The 3 mm steel deck of a serving robot carries a tall cabinet on two rows of feet, and its front overhangs the supports. This part stiffens the deck under one row. Lengths run to the rear from the wheel axle, widths outward from the centre line.
- Feet at width 216, lengths -162, 29 and 220. Their nuts under the deck reach out to width 220.4.
- Supports: a post at width 211, length 244, and a 3 mm thick cross beam centred on length -45. The beam ends in a tongue 12 high, centred 15 below the deck.
- Loads: 160 N down on the front foot in a hard stop, 100 N on the others.
- Room: out to width 233, from length -215 to 258, and 40 mm below the deck.
- Damp is possible.
- Quantity: 600 a year.

The front foot hangs 117 mm ahead of the cross beam, so the bending peaks at the beam: 160 N × 117 mm = 18.7 N m. A flat strip on edge is stiff for its weight and needs little width, and only about 12 mm is free between the nuts and the outer limit. A 3 mm plate centred on width 225 stands 3 mm clear of the nuts.

It is 30 mm deep and 455 long, from -200 to 255, so it runs past all three feet and the rear post. The beam's tongue enters a slot of 3.4 × 12.4 mm at mid-depth, where bending stress is lowest. The section left there has 418 mm³, which gives 45 MPa even without the deck's help.

S235 is laser cut in one pass, slot included, and stitch welded under the deck. The tongue locates the rib on the beam, but 0.4 mm of play in a 3 mm plate lets the rib swing about 7° in plan, so a jig must hold the two square for welding. The lower corners are rounded to 15 mm. Powder coat keeps rust off.

CAD program (CadQuery, mm):

```python
"""Side rib. Runs beside one row of feet, and hands their load to the cross beam and the rear post.
x = 0 lies at width 225, y is the length from the wheel axle, and z = 0 is the deck's underside."""

import cadquery as cq

TENON_PLAY = 0.4
DECK_T = 3
DECK_RIB_H = 30
DECK_RIB_TENON = 12
SIDE_RIB_Y = (-200, 255)
CROSS_RIB_Y = -45

rib = (
    cq.Workplane("YZ")
    .center(sum(SIDE_RIB_Y) / 2, -DECK_RIB_H / 2)
    .rect(SIDE_RIB_Y[1] - SIDE_RIB_Y[0], DECK_RIB_H)
    .extrude(DECK_T / 2, both=True)
    .edges("|X and <Z")
    .fillet(DECK_RIB_H / 2)
)
slot = (
    cq.Workplane("YZ")
    .center(CROSS_RIB_Y, -DECK_RIB_H / 2)
    .rect(DECK_T + TENON_PLAY, DECK_RIB_TENON + TENON_PLAY)
    .extrude(DECK_T, both=True)
)

result = rib.cut(slot)
```
